- Drives a toothed belt from a servo motor: H profile, 12.7 mm pitch, 50.8 mm wide, 22 teeth.
- Datum: the shaft's end face, plus toward the motor. The belt's centre is at +6 mm, and the guard allows 37 mm in front of the end face.
- Shaft 38 k6, 80 mm long, without a usable shoulder. Key 10 mm wide from +5 to +75, standing 22 mm from the axis.
- A 72 mm disc, 5 mm thick, lies on the shaft's end and holds the part by three M6 screws at 27 mm radius, at 60°, 180° and 300° from the key. The shaft screw's head stands 15 mm out.
- A belt-guiding disc at each side, 1.5 mm thick with an 80.4 mm bore, must be held for good.
- 140 N m peak, 3,150 N of belt pull, both directions.
- 1,500 a year.

The belt's centre is only 6 mm behind the shaft's end, so 21 mm of the teeth hang out beyond it. The teeth are 54 mm wide, with room for the belt. I sink a 75 mm recess 21 mm deep from the front end of the teeth: its floor is level with the shaft's end, and disc and screw head disappear inside.

The hub behind is 33 mm long and surrounds the belt's centre line, so the pull acts within the bore's length. The key's straight flank engages over about 22 mm: 7,370 N on 66 mm² is 112 MPa, which calls for steel. C45 is turned, its keyway broached and its grooves milled on a dividing head.

The price of the recess is a rim 3.25 mm thick under the grooves. At each end an 80 mm lip, turned 2.9 mm long, takes a guide disc and is rolled 1 mm outward over it, which shortens it to 2.5 mm, so no screws are needed. Three M6 threads in the recess floor take the retaining disc.

The part in build123d (millimetres):

```python
"""Pulley. z = 0 is the front end of the teeth. A lip at each end is rolled out over its flange."""

from functools import cache
from math import cos, radians, sin, tan
from build123d import *

TAP_DRILL = {3: 2.5, 4: 3.3, 5: 4.2, 6: 5, 8: 6.8, 10: 8.5, 12: 10.2}
PITCH = {3: 0.5, 4: 0.7, 5: 0.8, 6: 1, 8: 1.25, 10: 1.5, 12: 1.75}
RUN_OUT = 2.5  # pitches of drilled hole under a blind thread
END_D = 38
END_L = 80
KEY_W = 10
HUB_KEY_DEEP = 3.3
TEETH, PULLEY_D, GROOVE_DEPTH, GROOVE_ROOT, GROOVE_FILLET, FLANK = 22, 87.6, 3.05, 4.2, 1.5, 20
TIP_FILLET = 1.6
PULLEY_Z, PULLEY_W, PULLEY_BORE = -101, 54, END_D + 0.02
SHOULDER_D, SHOULDER_L, STAKE = 80, 2.5, 1
PULLEY_RECESS_D, PULLEY_FLOOR = 75, -END_L - PULLEY_Z
RIM_T = 1.5
RETAINER_R = 27
RETAINER_THREAD = 14
RETAINER_AT = (60, 180, 300)
FLIP = Rot(180, 0, 0)


def polar(r, angle):
    return r * cos(radians(angle)), r * sin(radians(angle))


def half_section(points, fillets=()):
    """Half a round piece as (radius, z) corners; fillets are (corner's number, radius)."""
    with BuildSketch(Plane.XZ) as section:
        Polygon(*points, align=None)
        for k, radius in fillets:
            fillet(section.vertices().sort_by_distance((*points[k], 0))[0], radius)
    return section.sketch


@cache
def blind_hole(d, depth, drill_d, drill_depth):
    """A finished hole from z = 0 downward, with the drilled hole and its point beneath."""
    with BuildPart() as hole:
        point = drill_d / 2 * tan(radians(20))
        revolve(half_section([(0, 0), (0, -drill_depth - point), (drill_d / 2, -drill_depth), (drill_d / 2, -depth), (d / 2, -depth), (d / 2, 0)]), Axis.Z)
    return hole.part


def tapped(d, depth):
    return blind_hole(d, depth, TAP_DRILL[d], depth + RUN_OUT * PITCH[d])


def belt_groove():
    root, rise = PULLEY_D / 2 - GROOVE_DEPTH, GROOVE_DEPTH + 1
    side = [(root, GROOVE_ROOT / 2), (root + rise, GROOVE_ROOT / 2 + rise * tan(radians(FLANK)))]
    with BuildSketch() as groove:
        Polygon(*[(x, -y) for x, y in side], *side[::-1], align=None)
        fillet(groove.vertices().group_by(Axis.X)[0], GROOVE_FILLET)
    return groove.sketch


def pulley_teeth():
    with BuildSketch() as teeth:
        Circle(PULLEY_D / 2)
        with PolarLocations(0, TEETH):
            add(belt_groove(), mode=Mode.SUBTRACT)
        fillet([v for v in teeth.vertices() if Vector(v).length > PULLEY_D / 2 - 0.1], TIP_FILLET)
    return teeth.sketch


staked = True

bore, recess, seat, tip = PULLEY_BORE / 2, PULLEY_RECESS_D / 2, SHOULDER_D / 2, PULLEY_D / 2
spare = (SHOULDER_L - RIM_T) * ((seat + STAKE) ** 2 - seat ** 2) / (seat ** 2 - recess ** 2)
lip = [(recess, SHOULDER_L), (seat + STAKE, SHOULDER_L), (seat + STAKE, RIM_T), (seat, RIM_T)] if staked else [(recess, SHOULDER_L + spare), (seat, SHOULDER_L + spare)]
lip += [(seat, 0), (tip, 0)]
with BuildPart() as pulley:
    revolve(half_section([(bore, PULLEY_FLOOR), (recess, PULLEY_FLOOR), *[(r, -z) for r, z in lip], *[(r, PULLEY_W + z) for r, z in lip[::-1]],
                          (recess, PULLEY_W), (bore + 1, PULLEY_W), (bore, PULLEY_W - 1)]), Axis.Z)
    with BuildSketch():
        Circle(tip + 1)
        add(pulley_teeth(), rotation=180 / TEETH, mode=Mode.SUBTRACT)
        Rectangle(END_D / 2 + HUB_KEY_DEEP, KEY_W, align=(Align.MIN, Align.CENTER))
    extrude(amount=PULLEY_W, dir=(0, 0, 1), mode=Mode.SUBTRACT)
    with Locations(*[Pos(*polar(RETAINER_R, a), PULLEY_FLOOR) * FLIP for a in RETAINER_AT]):
        add(tapped(6, RETAINER_THREAD), mode=Mode.SUBTRACT)

result = pulley.part
```
